Two thin magnetic shields stand one inside the other round an atom chamber, and this part holds them concentric and apart at one end. Heights are from the inner face of the outer shield's end cap. The outer cylinder, 248 mm bore, starts at that face. The inner shield's cap has a skirt 202.2 mm across, and its disc must lie 15 mm up. Three M6 tie rods pass on a 112 mm radius. Coil leads run through 12 mm holes in both caps, 90 mm from the axis. The inner shield and its coils weigh about 15 kg, and bumps triple that load. Nothing magnetic is allowed. With one at each end, five instruments a year need ten.

The shields work as two only if they don't touch, so one ring sets both the 15 mm between the caps and the gap between the cylinders. Aluminium 6061 isn't magnetic and turns well from thick tube, and one part replaces a set of spacers.

The outside is 247.4 mm, which centres the outer cylinder with 0.3 mm all round. The inner cap drops into a step 202.6 mm across and 4 mm deep, with 0.2 mm round its skirt. It rests on a ledge about 4 mm wide, enough for the 440 N of a bump.

The bore is 194 mm. It can't be much smaller, because the lead holes reach out to a radius of 96 mm and the ring begins at 97 mm. Three 6.6 mm holes let the tie rods through the solid part of the ring.

The model, in OpenSCAD:

```openscad
// Shield end.

$fn = 360;

CHAMFER = 0.5;
SHIELD_D = [250, 200];
SHIELD_T = 1;
END_T = 15;
END_RIM = 4;
ROD_R = 112;
CLEARANCE = 6.6;  // M6

eps = 0.01;

top = END_T + END_RIM;
outer_r = SHIELD_D[0] / 2 - SHIELD_T - 0.3;
inner_r = SHIELD_D[1] / 2 - 3;
seat_r = SHIELD_D[1] / 2 + SHIELD_T + 0.3;

// Half section of the ring; its outer corners are chamfered.
module section() {
    c = CHAMFER;
    polygon([
        [inner_r + c, 0],
        [outer_r - c, 0],
        [outer_r, c],
        [outer_r, top - c],
        [outer_r - c, top],
        [seat_r + c, top],
        [seat_r, top - c],
        [seat_r, END_T],
        [inner_r + c, END_T],
        [inner_r, END_T - c],
        [inner_r, c]
    ]);
}

difference() {
    rotate_extrude() section();

    for (k = [0:2])
        rotate([0, 0, 30 + 120 * k])
            translate([ROD_R, 0, -eps])
                cylinder(d = CLEARANCE, h = top + 2 * eps);
}
```
